- Two parallel upright tubes carry one side of a hanging camera head. This piece ties them together part-way up, so that they bend as one.
- Tubes: 18 mm outside, aluminium, centres 51 mm apart, straight at this height. Both can be slid through from above before anything else is fitted.
- Load: the pair carries 10 N m in its own plane, which is at most about 200 N along each tube.
- The tubes' walls are 2 mm thick and should not be drilled here.
- Outdoors, -10 to 40 °C, in full view.
- 20 a year.

With no holes allowed in the tubes, the tie has to clamp or bond. A bond needs no screws or ears, so I choose a plain link of 6061, 8 mm thick, milled from flat bar.

Two 18.2 mm holes at 51 mm centres leave 0.1 mm all round for adhesive. Each joint has π × 18 × 8 = 452 mm² of bond, so 200 N puts 0.4 MPa on it. The two tubes pull opposite ways, 51 mm apart, so each joint also takes a tilting moment of 200 × 25.5 = 5100 N mm, which adds at most 5100 / (π × 9² × 8) = 2.5 MPa. That makes about 3 MPa at the worst point; a structural epoxy on abraded aluminium holds 15 MPa or more at room temperature, which leaves a good reserve for warm days.

The outline is a slot shape 24 mm wide, which leaves 2.9 mm of metal round each tube. A 24 × 15 mm window lightens the middle and leaves 4.5 mm rails on both sides. The price of bonding is that the pair can't be taken apart for repair.

The model, in CadQuery:

```python
"""Tube spacer."""

import cadquery as cq

TUBE_D = 18
OUTER_TUBE, INNER_TUBE = (236, 305, 170), (185, 270, 120)  # x of the leg, z of the top, bend radius
SADDLE = 12
SPACER_T = 8

pitch = OUTER_TUBE[0] - INNER_TUBE[0]
spacer = (
    cq.Workplane("XY")
    .slot2D(pitch + 2 * SADDLE, 2 * SADDLE)
    .extrude(SPACER_T)
    .faces(">Z")
    .workplane(origin=(0, 0, SPACER_T))
    .slot2D(24, 15)
    .cutThruAll()
    .faces(">Z")
    .workplane(origin=(0, 0, SPACER_T))
    .pushPoints([(-pitch / 2, 0), (pitch / 2, 0)])
    .hole(TUBE_D + 0.2)
)

result = spacer
```
